Design the piston rod of the cylinder that closes and lifts a folding machine's clamping beam.
- Piston: 32 mm long, with a 22 mm bore. A pocket 15 mm deep in its face takes an M20 × 1.5 nut, 14 mm high. The face lands on a flat floor, so nothing may stand out of it.
- Cylinder head: 56 mm long, with guide, seal and wiper for a 32 mm rod. It is pushed on from the piston's end. The wiper stands out 1 mm.
- Free stroke between floor and head: 169.5 mm.
- Fork on the outer end: M24 × 2 through 26 mm, seated on a shoulder. It must not touch the wiper with the rod fully in.
- Push 26.5 kN, pull 27.7 kN; 597 mm between the end pins when extended.
- Hydraulic oil inside, workshop dust outside.
- 150 a year.

Piston, stroke and head add up to 32 + 169.5 + 56 = 257.5 mm. The rod measures 262.5 mm from the piston's face to the fork's shoulder, so the fork stops 5 mm from the head and 4 mm from the wiper.

It is turned from C45. The shank is ground and hard chromed, because it slides through the seal and comes out into dust. At 31.94 mm it is far from buckling: π² × 210,000 × 51,100 / 597² = 297 kN against 26.5.

The piston sits on a 21.96 mm seat against a shoulder. The seat ends 1 mm short of the pocket, so the nut clamps the piston and not the step. The rod's end is flush with the piston's face. The weakest section is the 17.7 mm relief behind the M20 thread: 27,700 / 246 = 113 MPa in the pull.

A 4 mm cone beside the shoulder leads the head's seals onto the shank. The M24 end is 30 mm long; beyond a 4 mm relief at the shoulder, its thread engages 22 of the fork's 26 mm.

CAD program (CadQuery, mm):

```python
"""Clamp rod."""

import cadquery as cq

PLAY = 0.06
ROD_D = 32
ROD_THREAD = (24, 2)
ROD_THREAD_L = 30
CLAMP_ROD_L = 262.5
PISTON_L = 32
PISTON_BORE = 22
NUT_POCKET = (44, 15)
PISTON_THREAD = (20, 1.5)


def turned(rows):
    """Revolves an outline of (radius, z) about z."""
    return cq.Workplane("XZ").polyline(rows).close().revolve(360, (0, 0, 0), (0, 1, 0))


def groove(start, width, d):
    """Ring that cuts a turned groove about z down to diameter d."""
    return cq.Workplane("XY", origin=(0, 0, start)).circle(d).circle(d / 2).extrude(width)


def rod_reliefs(length):
    return [(NUT_POCKET[1] - 2 - length, 3, 17.7), (0, 4, 21)]


length = CLAMP_ROD_L

r, seat, nut_end, eye_end = (ROD_D - PLAY) / 2, (PISTON_BORE - 0.04) / 2, PISTON_THREAD[0] / 2, ROD_THREAD[0] / 2
step, shoulder = NUT_POCKET[1] + 1 - length, PISTON_L - length
piece = turned([
    (0, -length), (nut_end - 1.2, -length), (nut_end, 1.2 - length), (nut_end, step),
    (seat - 0.5, step), (seat, step + 1.5), (seat, shoulder), (r - 1, shoulder), (r, shoulder + 4),
    (r, -1), (r - 0.5, 0), (eye_end, 0), (eye_end, ROD_THREAD_L - 1.5),
    (eye_end - 1.5, ROD_THREAD_L), (0, ROD_THREAD_L),
])
for start, width, d in rod_reliefs(length):
    piece = piece.cut(groove(start, width, d))

result = piece
```
